When a hoist runs, a link of its 6 × 18 mm load chain may stick in the pocket wheel and be carried round instead of dropping off. Design the piece that peels it off, whichever way the wheel turns. The wheel has a central groove 7.5 mm wide with a floor 90.6 mm in diameter. The chain's centre line runs on a 114.6 mm circle and leaves straight down on both sides; links are 20 mm wide. A steel block with a flat top, 85 mm below the wheel's axis, guides each fall through a cross-shaped opening, 22 mm across and centred on the chain, and can carry the piece. The drive stops when the chain force reaches 2.1 kN. Yearly need: 12.

Only the groove gives access behind the links, so the stripper is a thin plate that stands in it from below. It is laser-cut from 5 mm S235 and welded by its foot to the block. In the 7.5 mm groove that leaves 1.25 mm each side. The weld runs only along the foot's two long sides and stops 5 mm short of its ends, because the block's openings for the chain begin 1 mm beyond them.

The plate is 90.6 mm wide. Its upright flanks therefore stand 2 mm inside the two falls of chain and guide the links straight down. The top is hollowed to a radius of 46.8 mm, 1.5 mm off the groove's floor, so no link can wedge between them. Two horns remain, which rise to 28 mm below the axis, one for each direction of turning.

Each horn is 7.8 mm wide at its tip. A jammed link pressing down with 2.1 kN gives 2,100/(7.8 × 5) = 54 MPa there.

CAD program (CadQuery, mm):

```python
"""Chain stripper."""

import math
import cadquery as cq

LINK_SLOT = (22, 7.5)  # what a link passes, in the guide and on the wheel
POCKETS = 10
CHAIN_R = POCKETS * 2 * 18 / (2 * math.pi)
GUIDE_Z = -100
GUIDE_T = 15
WHEEL_CORE = 2 * CHAIN_R - LINK_SLOT[0] - 2  # floor of the groove for the upright links
STRIPPER_T, STRIPPER_TOP, STRIPPER_GAP = 5, -28, 1.5  # it reaches into that groove and peels the chain off

foot = GUIDE_Z + GUIDE_T
wheel_clearance = cq.Workplane("XY").circle(WHEEL_CORE / 2 + STRIPPER_GAP).extrude(STRIPPER_T, both=True)

result = (
    cq.Workplane("XY", origin=(0, foot, 0))
    .box(WHEEL_CORE, STRIPPER_TOP - foot, STRIPPER_T, centered=(True, False, True))
    .cut(wheel_clearance)
)
```
